This part ties together the top of the rack that holds a transformer's coils, steadies it in a round tank and carries the breaker. Datum: the tank's axis, at the tops of the uprights.

- Four angle uprights end under it, their outward legs at x = ±195 to ±235, y = ±72 to ±75.
- Three wall brackets take M10 bolts at (-250, 0) and (125, ±216.5); shims fill the gap below. Sideways load here: 1100 N.
- Five breaker posts, 16 mm across, stand at (-220, -11), (-177, 36), (-51, -72), (55, 94) and (100, -88).
- Two lifting eyes, 44 mm wide and 8 mm thick, stand along x at (208, -85) and (-208, 85), with 1100 N each.
- M6 bolts hold lead posts at (90, 75) and (130, -52).
- Fuse links and cables pass between x = -120 and 80, beyond y = ±190.
- Warm oil must rise through it.
- Tank wall: radius 272.5 mm. Higher up, a pad 80 mm wide and 5 mm thick is welded inside it, centred on the -x side, and the rack is lowered past it.
- 1,000 a year.

Everything here meets at one level, so a single flat plate does it, laser-cut from 6 mm S355 with all its holes and no bends.

The body is 210 mm wide and covers uprights, posts and eyes. Only a tongue and two arms, each 40 mm wide, reach out to the wall brackets. That leaves front and back open for fuse links and cables. The arms' ends are cut to follow the wall and stay at least 7 mm off it. On the way down, the tongue passes the pad with 4 mm. Their 12 mm holes give the M10 bolts 1 mm a side, because brackets and rack are welded apart.

Thickness matters most at the lifting eyes. Each stands 11.5 mm beside the middle of an upright's leg, so the plate bends between them: 1100 × 11.5 / (44 × 6² / 6) = 48 MPa.

Two windows, 170 × 120 and 70 × 80 mm, let the oil through. They lie between the posts, so every post still has solid plate under it. Their corners are rounded at 30 mm.

CAD program (build123d, mm):

```python
"""Top plate."""

from math import radians, sin, tan
from build123d import *

CLEARANCE = {3: 3.4, 4: 4.5, 5: 5.5, 6: 6.6, 8: 9}  # ISO 273 medium, by the screw's size
RACK_X = 195
RACK_TOP = 870
SECTION_W = 40
TOP_PLATE_T = 6
ANCHOR_AT = (-90, 30, 150)
ANCHOR_R = 250
LEAD_POSTS = [(90, 75, -64), (130, -52, -78)]
ANCHORS = [Rot(0, 0, a) * Pos(0, -ANCHOR_R, RACK_TOP) for a in ANCHOR_AT]


def outline(points, plane=Plane.XY):
    """A closed outline through (u, v) or (u, v, corner radius)."""
    corners = []
    for before, point, after in zip([points[-1], *points], points, [*points[1:], points[0]]):
        here = Vector(point[:2])
        back, on = (Vector(before[:2]) - here).normalized(), (Vector(after[:2]) - here).normalized()
        radius, half = (point[2] if len(point) > 2 else 0), radians(back.get_angle(on)) / 2
        crown = here + (back + on).normalized() * (radius / sin(half) - radius) if radius else None
        corners.append((here + back * (radius / tan(half)), crown, here + on * (radius / tan(half))))
    with BuildSketch(plane) as sketch:
        with BuildLine():
            for (start, crown, end), following in zip(corners, [*corners[1:], corners[0]]):
                if crown is not None:
                    ThreePointArc(start, crown, end)
                if (following[0] - end).length > 1e-6:
                    Line(end, following[0])
        make_face()
    return sketch.sketch


end, wide, arm, tip = RACK_X + SECTION_W, 105, SECTION_W / 2, 13
x, y = ANCHORS[2].position.X, ANCHORS[2].position.Y
half = [(end, wide, 10), (x + arm, wide, 15), (x + arm, y + tip - arm * tan(radians(30)) + 2, 5), (x - arm, y + tip + arm * tan(radians(30)) + 2, 8), (x - arm, wide, 15),
        (-end, wide, 10), (-end, arm, 5), (-ANCHOR_R - tip, arm, 5)]
with BuildPart() as plate:
    with BuildSketch():
        add(outline([*half, *[(u, -v, r) for u, v, r in half[::-1]]]))
        # Windows for the oil
        with Locations((-45, 0)):
            RectangleRounded(170, 120, 30, mode=Mode.SUBTRACT)
        with Locations((145, 0)):
            RectangleRounded(70, 80, 30, mode=Mode.SUBTRACT)
    extrude(amount=TOP_PLATE_T)
    with Locations(*[(a.position.X, a.position.Y) for a in ANCHORS]):
        Hole(6)
    with Locations(*[post[:2] for post in LEAD_POSTS]):
        Hole(CLEARANCE[6] / 2)

result = plate.part
```
